Folded sheet covers are screwed to a welded tube frame that is never quite true. We need a packing piece to fill the gap between cover flange and tube at each screw. The gap is nominally 2 mm and can be anything from 0.5 to 3.5 mm.

The screw is M5 and passes an 8 mm hole in the flange, so it may sit 1.5 mm off centre. At the tightest place the flange's free edge is 11 mm from the screw's axis, and the fitter reaches the gap only from that edge. On that side the tube's face is flat only to 3 mm from the axis; beyond this its corner rounds away with a radius of 9 mm. He must be able to add or change packing with the screw already started. Clamping force is up to 5 kN. Indoors, dry. 22 per machine, 4,400 a year.

The fitter works from one edge with the screw in place, so the shim is a fork: a 20 x 16 mm plate with a slot open at one end. The slot is 6 mm wide, which lets it slip over an M5 thread without hunting.

Its closed end lies 11 mm from the screw's axis, flush with the flange's edge at the tightest place, where a finger can push it. The 16 mm width leaves 4 mm of support on each side of the flange's 8 mm hole when the screw is central, and 2 mm on the narrow side when it sits 1.5 mm off and the slot's 0.5 mm of play is used up. Most of the clamp goes through a ring some 2 mm wide round that hole. Less the slot, this is about 50 mm², so 5,000 / 50 gives 100 N/mm². At the tightest place the tube's rounded corner leaves only about 31 mm² of this backed, and 5,000 / 31 gives about 160 N/mm², which the steel, squeezed flat between two faces, still bears.

It is laser cut from galvanised sheet and needs no coating, which would only add to its thickness. The standard piece is 2 mm; the same outline is cut from other gauges between 0.5 and 3.5 mm. Corners are rounded to 1 mm for handling.

CAD program (FreeCAD, mm):

```python
"""Packing shim."""

import FreeCAD as App
import Part
from FreeCAD import Vector

PACKING = (20, 16, 2)
CLEAR = {3: 3.4, 4: 4.5, 5: 5.5, 6: 6.6, 8: 9, 10: 11}

length, w, t = PACKING

# plate with rounded upright corners
shim = Part.makeBox(length, w, t, Vector(1 - length / 2, -w / 2, 0))
corners = [e for e in shim.Edges if abs(e.CenterOfMass.z - t / 2) < 1e-6]
shim = shim.makeFillet(1, corners)

# slot open to the -x side, its round end centred on the origin
r = (CLEAR[5] + 0.5) / 2
end = Part.Arc(Vector(0, -r, 0), Vector(r, 0, 0), Vector(0, r, 0)).toShape()
sides = Part.makePolygon([
    Vector(0, r, 0),
    Vector(-length, r, 0),
    Vector(-length, -r, 0),
    Vector(0, -r, 0),
])
slot = Part.Face(Part.Wire([end] + sides.Edges)).extrude(Vector(0, 0, t))

result = shim.cut(slot).removeSplitter()
Part.show(result)
```
